This is the deck of a small racing quadcopter. Everything bolts to it. Datum is its centre, x sideways, y rearward.

Four arms lie flat against its underside, each 40 degrees off the x axis, with a motor that pulls up 9 N at x = 84.3 mm. M3 screws come up through them at (±15.25, ±15.25) and (±5, ±15.5) and must find their thread in this plate. On top stands a cage 31 mm wide, from y = -51 to 56, held by M3 screws that pass through from below at (±4, 51) and (±4, -47). Its rear block begins at y = 47. Ahead of that, a battery plug of 16.3 x 8.8 mm has to pass down through the deck. A warm, live circuit board lies 4 mm above the centre. Flown dry, outdoors. 1,000 a year.

With a live board 4 mm above it, I want an insulator, so the plate is routed from 2 mm phenolic laminate. That is too thin to tap. The eight arm screws get knurled steel press nuts in 4.2 mm holes instead.

The body is 31 mm wide, to match the cage, and 114.5 mm long. A nut at x = 15.25 would break out of that edge, so the sides swell into ears that reach x = 22 and leave 4.6 mm beside the hole. The ears also help the arms. If an arm pivots about its root on the centre line, it presses on the ear with 9 x 84.3 / 22 = 34 N; at 15.5 mm it would be 49 N.

The tail window is 19 mm wide and ends at y = 46, so the plug passes just ahead of the block. A 12 mm hole vents the board. The cage screws pass through plain 3.2 mm holes.

The part in CadQuery (millimetres):

```python
"""Main plate."""

import cadquery as cq

PLATE_T = 2
CORNERS = [(-1, 1), (-1, -1), (1, 1), (1, -1)]  # rotors 1 to 4: rear right, front right, rear left, front left
M3_CLEAR = 3.2
STACK = 30.5 / 2  # standard 30.5 mm flight stack pattern
ROOT_SCREW = (5, 15.5)  # second screw of each arm; its tip stays inside its press nut
BODY_W, NOSE_Y, TAIL_Y = 31, -55.5, 59
EAR_X, NOTCH_X = 22, 17.5
EAR = [(NOTCH_X, 9.5, 2), (EAR_X, 12, 2), (EAR_X, 23, 2), (BODY_W / 2, 29.5, 6)]
TAIL_WINDOW = [(0, 35.5, 4), (9.5, 27, 2), (9.5, 46, 2)]  # half
VENT_D = 12  # under the speed controller
PRESS_SHANK_D = 4.2
BLOCK_Y = (51, -47)
BLOCK_SCREW_X = 4
STACK_HOLES = [(sx * STACK, sy * STACK) for sx, sy in CORNERS]
ROOT_HOLES = [(sx * ROOT_SCREW[0], sy * ROOT_SCREW[1]) for sx, sy in CORNERS]
BLOCK_HOLES = [(s * BLOCK_SCREW_X, y) for y in BLOCK_Y for s in (-1, 1)]


def outline(corners):
    """A plate of straights and tangent arcs through corners (x, y, radius)."""
    body = cq.Workplane("XY").polyline([(x, y) for x, y, _ in corners]).close().extrude(PLATE_T)
    for x, y, r in corners:
        body = body.edges(cq.selectors.NearestToPointSelector((x, y, PLATE_T / 2))).fillet(r)
    return body


def flipped_x(corners):
    return [(-x, y, r) for x, y, r in reversed(corners) if x]


def flipped_y(corners):
    return [(x, -y, r) for x, y, r in reversed(corners) if y]


side = [(BODY_W / 2, NOSE_Y, 6)] + flipped_y(EAR) + EAR + [(BODY_W / 2, TAIL_Y, 6)]
plate = (
    outline(side + flipped_x(side))
    .cut(outline(TAIL_WINDOW + flipped_x(TAIL_WINDOW)))
    .faces(">Z")
    .workplane(origin=(0, 0, PLATE_T))
    .pushPoints([(0, 0)])
    .hole(VENT_D)
    .pushPoints(STACK_HOLES + ROOT_HOLES)
    .hole(PRESS_SHANK_D)
    .pushPoints(BLOCK_HOLES)
    .hole(M3_CLEAR)
)

result = plate
```
